A small 3D camera hangs low between the forks of a driverless truck, where stray boards and strapping can catch it. It needs a floor under it.

Datum: the truck's centreline, the front face of the camera's hanger, and the underside of the forks. The hanger is an upside-down U of 3 mm sheet, 98 wide outside. Its legs run from 0 to 30 behind the datum face and end 6 above the forks' underside. The camera, tilted, fills the space from 43 behind to 19 ahead and comes down to 7.7. Stay above the forks' underside, so that they land first.

Two screws that hold the hanger up sit at ±25, 9 behind the face. A key must reach them from below before the camera goes in.

Expect knocks of 500 N from underneath. 150 a year.

Only 6 mm lies between the hanger's legs and the forks' underside, so the skid is a flat plate 4 thick. That leaves it 2 above the forks' underside and 1.7 below the camera.

It is 106 wide, 4 more than the hanger on each side, which gives the welds a ledge. It runs from 44 behind to 22 ahead, so the whole camera is covered. Corners of 8 keep strapping from hooking on.

A 500 N knock midway between the legs gives 500 × 95 / 4 = 11.9 N·m. On 66 × 4² / 6 = 176 mm³ that is 68 MPa, which S235 takes easily.

Two 12 mm holes under the hanger's screws let the key through. The plate is laser cut, and is coated together with the hanger once welded.

The part in CadQuery (millimetres):

```python
"""Camera skid. x = 0 is the truck's centreline; y points ahead, with the hanger's front face at y = 48;
z = 0 is the skid's underside, 2 above the forks' underside."""

import cadquery as cq

SIDES = (-1, 1)
FORK_Z = 1400
FORK = (35, 100, 1070)
FORK_FACE = 100
CLASS_LIP = 16
BAR_Y = FORK_FACE - FORK[0]
CARRIAGE_T = 20
CARRIAGE_Y = BAR_Y - CLASS_LIP
SMALL_CAMERA = (92, 47, 51)
PALLET_CAMERA_AT = (0, 36, FORK_Z + 37)
HANGER_T = 3
SKID_Y = (4, 70)
SKID_T = 4
HANGER_HOLES = [(PALLET_CAMERA_AT[0] + s * 25, CARRIAGE_Y - CARRIAGE_T / 2) for s in SIDES]

# closes the hanger under the camera, with holes for the hanger screws' key
half = SMALL_CAMERA[0] / 2 + HANGER_T + SKID_T
key_holes = cq.Workplane("XY").pushPoints(HANGER_HOLES).circle(12 / 2).extrude(SKID_T)
result = (
    cq.Workplane("XY", origin=(0, SKID_Y[0], 0))
    .box(2 * half, SKID_Y[1] - SKID_Y[0], SKID_T, centered=(True, False, False))
    .edges("|Z")
    .fillet(8)
    .cut(key_holes)
)
```
